This piece joins a robot's hand to two cheeks at the wrist: one swings and carries it, the other is a guard that touches nothing of the wrist. Taking the middle of the palm's mounting face as zero, with x to the back of the hand, the cheeks' inner faces stand at y ±32 and have holes for M3 screws at x ±17, 7 mm above the palm; the palm is plastic, with pilot holes for 2.9 mm tapping screws at (12, ±20) and (−12, ±7), and an 11 mm hole at (4, 0) into which a lead with a 9.8 x 4.5 mm plug must pass from its socket in the wrist, at y −20. The hand holds 3 kg at 85 mm beyond that face, the wrist's cover swings down to 32 mm above it, and the yearly need is 100.

The cheeks are 64 mm apart and the palm lies across them, so the flange is a plain block, 64 x 50 mm and 14 mm high. That puts the M3 threads in the middle of its sides and keeps it 18 mm below the wrist, where the lead needs room to bend.

The load makes 3 × 9.81 × 0.085 = 2.5 N m. Bent across the palm, that pulls about 2,500 × 20 / 898 = 56 N on the outermost palm screw; bent the other way, about 52 N on each of two.

Only one cheek carries the hand, so its two M3 screws take the whole load. Pushed sideways, the flange tilts about the top edge of its side, 99 mm from the load and 7 mm from the screws: 29.4 × 99 / 7 = 416 N, or 208 N on each. An M3 screw tightened to 1.2 N m clamps with about 2,000 N, so they hold.

Their heads sit at the bottom of 9 mm deep wells with 5 mm of metal below, so 13 mm screws reach 8 mm into the plastic. A slot 11 mm wide and 35 mm long passes the plug and lets the lead slant from its socket to the palm's hole. The lead can rub on the slot's rims as the hand swings, and sharp ones would cut into its insulation, so both are rounded to 1 mm.

I mill it from 6061-T6, drill the M3 threads from both sides and paint it.

The model, in build123d:

```python
"""Hand flange. The origin lies on the wrist's swing axis, 62 mm above the middle of the palm's mounting face; z points away from the palm."""

import math
from collections import namedtuple
from build123d import *

HAND_Z = 62
HUB_T = 14
CUT = Mode.SUBTRACT
Y = Vector(0, 1, 0)
Z = Vector(0, 0, 1)
FAR = 700


def wrap(circles):
    """The outline that a band makes round circles (u, v, radius), listed anticlockwise."""
    spans = []
    for (u, v, r), (p, q, s) in zip(circles, circles[1:] + circles[:1]):
        angle = math.atan2(q - v, p - u) - math.acos((r - s) / math.hypot(p - u, q - v))
        out = Vector(math.cos(angle), math.sin(angle))
        spans.append((Vector(u, v) + out * r, Vector(p, q) + out * s))
    edges = []
    for (a, b), (c, _) in zip(spans, spans[1:] + spans[:1]):
        edges += [Edge.make_line(a, b)] + ([Edge.make_tangent_arc(b, b - a, c)] if (c - b).length > 1e-6 else [])
    return Face(Wire(edges))


def outline(points, radius=0):
    face = Face(Wire.make_polygon(points))
    return face.fillet_2d(radius, face.vertices()) if radius else face


def rectangle(u0, u1, v0, v1, radius=0):
    return outline([(u0, v0), (u1, v0), (u1, v1), (u0, v1)], radius)


def prism(face, low, high, mode=Mode.ADD, plane=Plane.XY):
    """Extrudes a sketch from one height over its plane to another."""
    extrude(plane.offset(low) * face, amount=high - low, dir=plane.z_dir, mode=mode)


def block(x0, x1, y0, y1, z0, z1, mode=Mode.ADD, radius=0):
    prism(rectangle(x0, x1, y0, y1, radius), z0, z1, mode)


Screws = namedtuple("Screws", "points way d length grip kind", defaults=["ISO4762"])
THREADS = {2: (0.4, 2.4, 4.4), 2.2: (0.5, 2.6, 4.8), 2.9: (0.7, 3.3, 6.2), 3: (0.5, 3.4, 6.2), 4: (0.7, 4.5, 7.6), 5: (0.8, 5.5, 9.2), 6: (1, 6.6, 11), 8: (1.25, 9, 14)}  # thread less core, clearance, counterbore


def pegs(screws, d, low, high):
    return [Solid.make_cylinder(d / 2, high - low, Plane(Vector(p) + screws.way * low, z_dir=screws.way)) for p in screws.points]


def clear(*rows, sunk=120):
    """Clearance holes and counterbores."""
    for screws in rows:
        _, hole, head = THREADS[screws.d]
        add(pegs(screws, hole, -screws.grip, 0) + (pegs(screws, head, -screws.grip - sunk, -screws.grip) if sunk else []), mode=CUT)


def tap(*rows, through=0):
    """Tapped holes, or pilot holes for screws that form their own thread."""
    for screws in rows:
        pitch, reach = THREADS[screws.d][0], screws.length - screws.grip
        if screws.kind == "TAPPING":
            add(pegs(screws, screws.d - pitch, 0, reach + 1), mode=CUT)
        elif through:
            add(pegs(screws, screws.d, 0, through), mode=CUT)
        else:
            add(pegs(screws, screws.d, 0, reach + 2 * pitch) + pegs(screws, screws.d - pitch, 0, reach + 4 * pitch), mode=CUT)


def front_and_back(y, points, *rest):
    """A row of screws on each side, at -y and y, driven toward the middle."""
    return [Screws([(x, side * y, z) for x, z in points], -Y * side, *rest) for side in (-1, 1)]


YOKE_Y = 32
HAND_YOKE_SCREWS = front_and_back(YOKE_Y, [(x, 7 - HAND_Z) for x in (-17, 17)], 3, 8, 2)
PALM_SCREWS = Screws([(12, -20, 0), (12, 20, 0), (-12, -7, 0), (-12, 7, 0)], -Z, 2.9, 13, 5, "TAPPING")

with BuildPart() as flange:
    block(-25, 25, -YOKE_Y, YOKE_Y, -HAND_Z, HUB_T - HAND_Z, radius=3)
    prism(wrap([(4, -12, 5.5), (4, 12, 5.5)]), -FAR, 0, CUT)
    fillet([e for f in flange.faces().filter_by(Axis.Z) for rim in f.inner_wires() for e in rim.edges()], 1)  # the lead rubs on the slot's rims
    clear(PALM_SCREWS._replace(points=[(x, y, -HAND_Z) for x, y, _ in PALM_SCREWS.points]))
    tap(*HAND_YOKE_SCREWS)

result = flange.part
```
